At 6,000 a year, we need the rear support of a walking robot's ankle. The ankle axis is 19.3 mm above the sole, and an M3 screw on it joins this upright to the leg's rear plate, just ahead of it, so that the foot can tilt 90° each way. A servo at the front of the foot drives the joint and fixes it lengthwise. The sole has two slots, 3.2 × 4.3 mm, centred 6.5 mm to either side of the axis, and between them an M3 screw that rises up to 6.4 mm. The underside of the leg's top plate is 28 mm above the axis. The pivot may carry the whole robot, 3.4 N, indoors and without lubrication.

The load is small and the motion slow, so the screw can turn directly in the plate. On 2.7 mm acrylic the pressure is 3.4 / (3.0 × 2.7) = 0.4 MPa, and a bush would only add a part. The hole is 3.2 mm, cut by laser with the outline.

The plate is 21.6 mm wide with a half-round top about the axis. It reaches only 10.8 mm up, far below the leg's top plate.

Two 4 mm tabs with 0.4 mm lead-ins enter the sole's slots with 0.3 mm of play along them. The T-slot between them is 8.5 mm deep, takes an M3 nut and the screw's tip, and stops 9.2 mm below the pivot hole. The plain holes in this plate and the leg's leave up to 0.4 mm of play at the pivot, which is acceptable for a foot located by its servo.

CAD program (CadQuery, mm):

```python
"""Foot rear. Origin on the ankle axis."""

import cadquery as cq

T = 2.7
TAB_LEAD_IN = 0.4
M3_HOLE = 3.2
NUT_POCKET_W, NUT_POCKET_H = 5.7, 2.7  # for an ISO 4032 M3 nut
NUT_SEAT = 2.8  # from a plate's shoulder to its nut
T_SLOT_DEPTH = 8.5
ANKLE_H = 19.3  # above the sole
LEG_W = 21.6
LEG_TAB = 4.0
REAR_TAB_AT = 6.5
ABOVE = (True, False, False)


def t_slot(depth=T_SLOT_DEPTH):
    """Screw channel and nut pocket, from a shoulder on y = 0 toward +y."""
    channel = cq.Workplane("XY").box(M3_HOLE, depth, T, centered=ABOVE)
    pocket = cq.Workplane("XY").box(NUT_POCKET_W, NUT_POCKET_H, T, centered=ABOVE)
    return channel.union(pocket.translate((0, NUT_SEAT, 0)))


def tab(width):
    """From a shoulder on y = 0 toward -y, with a lead-in at both corners."""
    return (
        cq.Workplane("XY")
        .box(width, T, T, centered=ABOVE)
        .translate((0, -T, 0))
        .edges("|Z and <Y")
        .chamfer(TAB_LEAD_IN)
    )


upright = (
    cq.Workplane("XY")
    .moveTo(-LEG_W / 2, 0)
    .threePointArc((0, LEG_W / 2), (LEG_W / 2, 0))
    .lineTo(LEG_W / 2, -ANKLE_H)
    .lineTo(-LEG_W / 2, -ANKLE_H)
    .close()
    .extrude(T)
    .cut(t_slot().translate((0, -ANKLE_H, 0)))
    .union(tab(LEG_TAB).translate((-REAR_TAB_AT, -ANKLE_H, 0)))
    .union(tab(LEG_TAB).translate((REAR_TAB_AT, -ANKLE_H, 0)))
    .faces(">Z")
    .workplane(origin=(0, 0, 0))
    .hole(M3_HOLE)
)

result = upright
```
